Under a drone, four soft dampers carry one plate, and a clamp ring below that plate holds the camera. Design the plate.

Measure from the camera's axis. The damper stems stand on the plate at (±74, ±70); each is 6 mm thick and has an M3 thread in its end. The ring bears on the underside, with three M3 threads at radius 24.25, at −70, 0 and 70 degrees, screwed from above. A camera spigot of 42 mm rises through the ring and needs a stop at the plate's underside.

Camera and gimbal weigh 6.5 kg, and a hard landing doubles that. The dampers sink 1.7 mm under the load; the plate should bend far less, or it will spoil their tuning. Keep it light. One per aircraft, 60 a year.

Load goes from the middle to four corners, so I use an X with a round centre, laser-cut from 6 mm 6061. The screw holes are drilled afterwards in a jig.

The arms are 20 mm wide, with an 8 mm slot along the middle that leaves two 6 x 6 mm strips. Each arm carries 16 N about 60 mm out from the 84 mm disc, and bends less than 0.1 mm, a small part of the dampers' 1.7. At 2 g the strips see 32 N x 48 mm over 72 mm³, about 21 MPa.

The central hole is 36 mm, so a 3 mm ledge stops the 42 mm spigot. Radii of 20 mm lead the arms into the disc. The arms end 112 mm from the centre, which leaves 10 mm round each stem's axis. Nothing fastens further out: arms that ran on to 150 mm, even with a short slot in each tip, would add some 35 g of idle weight to a plate that weighs 140 g and should be light.

CAD program (FreeCAD, mm):

```python
"""Payload plate."""

import math
import FreeCAD as App
import Part
from FreeCAD import Vector

CLEAR = {2: 2.2, 3: 3.4, 4: 4.5, 6: 6.6}
DAMPER_X, DAMPER_Y = 74, 70
DAMPERS = [(x * DAMPER_X, y * DAMPER_Y) for x in (-1, 1) for y in (-1, 1)]
PAYLOAD_T = 6
PAYLOAD_TIP = 112
PAYLOAD_ARM_W = 20
PAYLOAD_HUB_D = 84
RING_D = 55
RING_BORE = 42
RING_SCREW_ANGLES = (-70, 0, 70)
RING_SCREW_R = (RING_D + RING_BORE) / 4


def polar(r, angle):
    return r * math.cos(math.radians(angle)), r * math.sin(math.radians(angle))


def slot(p, q, width):
    """Upright slot-shaped prism with its end arcs centred on p and q."""
    along = (q - p).normalize() * (width / 2)
    across = Vector(-along.y, along.x, 0)
    wire = Part.Wire([
        Part.LineSegment(p - across, q - across).toShape(),
        Part.Arc(q - across, q + along, q + across).toShape(),
        Part.LineSegment(q + across, p + across).toShape(),
        Part.Arc(p + across, p - along, p - across).toShape(),
    ])
    return Part.Face(wire).extrude(Vector(0, 0, PAYLOAD_T))


arm_angle = math.degrees(math.atan2(DAMPER_Y, DAMPER_X))

# The hub's seam is turned into an arm, clear of the outline
plate = Part.makeCylinder(PAYLOAD_HUB_D / 2, PAYLOAD_T)
plate.rotate(Vector(0, 0, 0), Vector(0, 0, 1), arm_angle)
arms = []
for s in (-1, 1):
    end = Vector(*polar(PAYLOAD_TIP - PAYLOAD_ARM_W / 2, s * arm_angle), 0)
    arms.append(slot(end * -1, end, PAYLOAD_ARM_W))
plate = plate.multiFuse(arms).removeSplitter()

# Upright edges where the arms meet the hub
corners = [
    e for e in plate.Edges
    if e.BoundBox.ZLength > PAYLOAD_T / 2
    and abs(math.hypot(e.CenterOfMass.x, e.CenterOfMass.y) - PAYLOAD_HUB_D / 2) < 0.01
]
plate = plate.makeFillet(20, corners)

holes = [Part.makeCylinder(RING_BORE / 2 - 3, PAYLOAD_T)]
for x, y in DAMPERS + [polar(RING_SCREW_R, a) for a in RING_SCREW_ANGLES]:
    holes.append(Part.makeCylinder(CLEAR[3] / 2, PAYLOAD_T, Vector(x, y, 0)))
for x, y in DAMPERS:
    holes.append(slot(Vector(0.46 * x, 0.46 * y, 0), Vector(0.86 * x, 0.86 * y, 0), 8))
plate = plate.cut(holes)

result = plate
Part.show(result)
```
